- Pivot for one end of a gas strut on a robot's shoulder. The same part serves both ends.
- Datum: the face of a cast boss, measured outward. The boss has a 50 mm bore, 50 mm deep. An M16 screw comes through from behind and reaches to 25 mm below the face.
- Roller bearing: 50 × 80 × 40 mm, centred 54 mm out. A loose spacer tube fills the gap between boss and inner ring.
- The strut's eye round the bearing reaches 104 mm out at one end and 79 mm at the other. Its outer opening is 72 mm across and should be shielded from spatter.
- A guard lies 116 mm out.
- Load: 37 kN across the pin in use, 51 kN at worst, swinging in direction as the arm moves.
- 400 a year.

The pin is a cantilever. At worst 51 kN acts 54 mm from the boss, giving 2.75 kN m. On a 50 mm shank that is 224 MPa, and 163 MPa in normal use, with the direction changing. Quenched and tempered 42CrMo4 has the reserve for that; mild steel would yield.

It is turned in one piece and the shank is ground to fit both boss and bearing. The shank goes 46 mm into the bore, 4 mm short of the floor, so the pin never bottoms. An M16 thread in its end lets the rear screw draw it in.

A 58 mm shoulder, 74 mm out, then clamps inner ring and spacer against the boss. No nut or clip is needed outside, where the guard leaves little room.

The 96 mm head covers the eye's 72 mm opening. It starts 1 mm beyond the longer eye and ends at 114 mm, inside the guard. At the shorter eye it stands 26 mm off and shields less.

CAD program (FreeCAD, mm):

```python
"""Balancer pin."""

import math
import FreeCAD as App
import Part
from FreeCAD import Vector

PLAY = 0.04
LEAD = 0.8  # lead-in of bores and spigots
PITCH = {16: 2}
DRILL_POINT = 118

PIVOT_FACE = -308
PIN_D = 50
STRUT_Y = -362
EYE_BEARING = (PIN_D, 80, 40)
FOOT_T = 100
PIN_HEAD_D, PIN_HEAD_H, PIN_COLLAR, PIN_END = 96, 9, 58, -262


def spun(points):
    """A solid of revolution about z from (radius, z) points."""
    outline = [Vector(r, 0, z) for r, z in points]
    face = Part.Face(Part.makePolygon(outline + outline[:1]))
    return face.revolve(Vector(0, 0, 0), Vector(0, 0, 1), 360)


def tapped(start, size, depth):
    """A tapped hole, up from start; it is drilled three pitches deeper."""
    r, pitch = size / 2, PITCH[size]
    core, deep = r - pitch / 2, depth + 3 * pitch
    tip = core / math.tan(math.radians(DRILL_POINT / 2))
    return spun([
        (0, start - 1),
        (r, start - 1),
        (r, start + depth),
        (core, start + depth),
        (core, start + deep),
        (0, start + deep + tip),
    ])


def stepped(start, steps):
    """The outline of a row of diameters as (radius, z) points, with its outer corners broken."""
    points, begin = [], start
    for k, (d, end) in enumerate(steps):
        r = d / 2
        before = steps[k - 1][0] if k else 0
        after = steps[k + 1][0] if k + 1 < len(steps) else 0
        if d > before:
            points += [(r - LEAD, begin), (r, begin + LEAD)]
        else:
            points.append((r, begin))
        if d > after:
            points += [(r, end - LEAD), (r - LEAD, end)]
        else:
            points.append((r, end))
        begin = end
    return points


EYE_OUT = PIVOT_FACE - STRUT_Y  # along a pin, from its boss to the middle of the eye
PIN_START = PIVOT_FACE - PIN_END
# each (diameter, z) runs up to that z
PIN = (
    (PIN_D - PLAY / 2, EYE_OUT + EYE_BEARING[2] / 2),
    (PIN_COLLAR, EYE_OUT + FOOT_T / 2 + 1),
    (PIN_HEAD_D, EYE_OUT + FOOT_T / 2 + 1 + PIN_HEAD_H),
)

pin = spun([(0, PIN_START), *stepped(PIN_START, PIN), (0, PIN[-1][1])])
result = pin.cut(tapped(PIN_START, 16, 26))
Part.show(result)
```
